- Front face of a walking robot. It also holds up the front of the removable canopy.
- Datum: front edge of the chassis top plate, on its upper face and middle line. Distances run rearward and up.
- Top plate: M2.5 threads 21.5 behind, at ±16.5. They are driven from above before the circuit board and the canopy go on.
- Canopy: its underside lies 39 up. Two M3 thumb screws come down through it 19.5 behind, at ±41.
- A circuit board, 80 wide, has its front edge 12.5 behind and its top 9.6 up. It slides forward into its place once the face is screwed down. A stop button stands on it in the middle, and a finger must reach it from the front.
- The canopy's front edge is 13.5 behind; the face should meet it there.
- Load: up to 3 N from the canopy. White, in classroom use. 500 a year.

A plumb face 1 mm ahead of the canopy's edge would run into the circuit board: its inner side would stand 14 mm behind the datum, and the board begins at 12.5. So the face leans 18°, with its chin forward, and clears the board's edge by about 8 mm.

The piece is 1.5 mm aluminium 5052-H32, laser-cut, folded and powder coated white. Three folds do the work. A 12 mm flange lies under the canopy, with 4.2 mm holes for the thumb screws' clinch nuts. Two feet, 9 wide, turn back onto the top plate. Open notches, 6 wide, in the flange let a screwdriver down to the feet's screws, before the circuit board covers them.

A spider-shaped opening gives access to the stop button; its body is 23 mm wide there. The spider's legs are 1.2 mm slits, which the 0.07 mm coat on each side leaves open. The same coat would narrow the clinch nuts' holes to 4.06 mm, too tight for the nuts, and the feet's 2.7 mm holes to 2.56 mm. So all four holes, and the nuts' seats round them, are masked before coating, and the nuts are pressed in after it.

The model, in build123d:

```python
"""Nose. The face with the spider, a flange under the canopy (here the deck) and two feet.
x runs rearward and z up; the origin lies 101 behind the brief's datum and 21.5 below it."""

from math import atan2, cos, degrees, dist, radians, sin, tan
from build123d import *

T = BEND_R = 1.5  # every bend has an inside radius of one thickness
CORNER = T + BEND_R
RELIEF = 1.5  # notch beside a bend that would tear
M25_CLEAR = 2.7  # masked before coating
CLINCH_HOLE = 4.2  # masked before coating, with the nut's seat round it
SERVO_H = 40
DRIVER_HOLE = 6
PLATE_TOP = SERVO_H / 2 + T
DECK_Z = 60.5
NOSE_X, NOSE_LEAN, NOSE_FLANGE = -88.5, 18, 12
NOSE_TOP_W, NOSE_WIDEST, NOSE_CHIN = 45.5, (47, 27.5), (35, 39)
NOSE_FOOT_Y, NOSE_FOOT_W, NOSE_SCREW_X, NOSE_FOOT_END = 16.5, 9, -79.5, -75.5
SPIDER = [(0, 8), (5, 11), (5, 17.5), (11.5, 21.5), (11.5, 30), (0, 36)]
SPIDER_LEGS = [[(19, 5.5), (19.5, 8.5), (16, 12.5), (17, 17), (24, 22), (24.5, 34)], [(14, 6.5), (14.5, 9.5), (11.5, 13), (12.5, 17.5), (19.5, 23), (20, 31.5)]]
SPIDER_SLIT = 1.2  # wide enough to stay open under the powder coat
THUMB_X = -81.5
THUMB_Y = 41
ONWARD = (Align.CENTER, Align.MIN)


def mirrored(corners):
    """The corners of a right half, and after them those of the left."""
    return [*corners, *((-x, *rest) for x, *rest in reversed(corners) if x)]


def outline(corners):
    """A face through corners (x, y), or (x, y, radius) where they are rounded."""
    with BuildSketch() as shape:
        Polygon(*[c[:2] for c in corners], align=None)
        for x, y, *radius in corners:
            if radius:
                fillet(shape.vertices().sort_by_distance((x, y, 0))[0], radius[0])
    return shape.sketch


def setback(angle, radius=CORNER):
    """From the sharp corner of a fold to where its radius begins."""
    return radius * tan(radians(angle / 2))


def bend_frame(face, a, b, angle, t):
    """The place of the edge a-b, and the height of the bend's axis over it."""
    edge = face.location * Pos((a[0] + b[0]) / 2, (a[1] + b[1]) / 2) * Rot(0, 0, degrees(atan2(b[1] - a[1], b[0] - a[0])))
    return edge, 2 * t if angle > 0 else -t


def beyond_bend(face, a, b, angle, t=T):
    """The plane of the flat that follows a bend: x runs from a to b about their middle, y away from the bend."""
    edge, height = bend_frame(face, a, b, angle, t)
    return Plane(edge * Pos(0, 0, height) * Rot(angle, 0, 0) * Pos(0, 0, -height))


def bend(face, a, b, angle, t=T):
    """Edge flange: bends the sheet that lies on face, right of its edge a-b, toward +z by angle. Gives the next flat's plane."""
    edge, height = bend_frame(face, a, b, angle, t)
    with BuildSketch(Plane(edge * Rot(90, 0, 0))) as section:
        Rectangle(dist(a, b), t, align=ONWARD)
    revolve(section.sketch, Axis((edge * Pos(0, 0, height)).position, Plane(edge).x_dir * (1 if angle > 0 else -1)), abs(angle))
    return beyond_bend(face, a, b, angle, t)


def holes(spots, diameter):
    with BuildSketch() as pattern:
        with Locations(*spots):
            Circle(diameter / 2)
    add(pattern.sketch, mode=Mode.SUBTRACT)


def slot(at, size, angle=0):
    with BuildSketch() as shape:
        with Locations(at):
            SlotOverall(*size, rotation=angle)
    add(shape.sketch, mode=Mode.SUBTRACT)


NOSE_FACE = Plane((NOSE_X, 0, DECK_Z), x_dir=(0, -1, 0), z_dir=(cos(radians(NOSE_LEAN)), 0, -sin(radians(NOSE_LEAN))))

face, top = NOSE_FACE, setback(90 - NOSE_LEAN)
low = (DECK_Z - PLATE_TOP) / cos(radians(NOSE_LEAN)) - setback(90 + NOSE_LEAN)
heel = NOSE_X - (DECK_Z - PLATE_TOP) * tan(radians(NOSE_LEAN)) + setback(90 + NOSE_LEAN)
inner, outer, chin = NOSE_FOOT_Y - NOSE_FOOT_W / 2, NOSE_FOOT_Y + NOSE_FOOT_W / 2, NOSE_CHIN[1]
notch = low - RELIEF / 2 - 0.1
with BuildPart() as nose:
    with BuildSketch(face):
        add(outline(mirrored([
            (NOSE_TOP_W, top), (*NOSE_WIDEST, 2), (*NOSE_CHIN, 2), (outer + RELIEF, chin), (outer + RELIEF, notch, 0.7), (outer, notch, 0.7), (outer, low),
            (inner, low), (inner, notch, 0.7), (inner - RELIEF, notch, 0.7), (inner - RELIEF, chin),
        ])))
        add(outline(mirrored(SPIDER)), mode=Mode.SUBTRACT)
        for leg in SPIDER_LEGS:
            for side in (-1, 1):
                with BuildLine(mode=Mode.PRIVATE) as line:
                    FilletPolyline(*[(side * x, y) for x, y in leg], radius=SPIDER_SLIT)
                SlotArc(line.wire(), SPIDER_SLIT, mode=Mode.SUBTRACT)
    extrude(amount=T)
    with BuildSketch(bend(face, (NOSE_TOP_W, top), (-NOSE_TOP_W, top), 90 - NOSE_LEAN)):
        add(outline(mirrored([(NOSE_TOP_W, 0), (NOSE_TOP_W, NOSE_FLANGE - top, 2)])))
        holes([(side * THUMB_Y, THUMB_X - NOSE_X - top) for side in (-1, 1)], CLINCH_HOLE)
        for side in (-1, 1):  # the driver's way to the feet
            slot((side * NOSE_FOOT_Y, NOSE_SCREW_X - NOSE_X - top + DRIVER_HOLE / 2), (2 * DRIVER_HOLE, DRIVER_HOLE), 90)
    extrude(amount=T)
    for a, b in ((inner, outer), (-outer, -inner)):
        with BuildSketch(bend(face, (a, low), (b, low), 90 + NOSE_LEAN)):
            add(outline(mirrored([(NOSE_FOOT_W / 2, 0), (NOSE_FOOT_W / 2, NOSE_FOOT_END - heel, 2)])))
            holes([(0, NOSE_SCREW_X - heel)], M25_CLEAR)
        extrude(amount=T)

result = nose.part
```
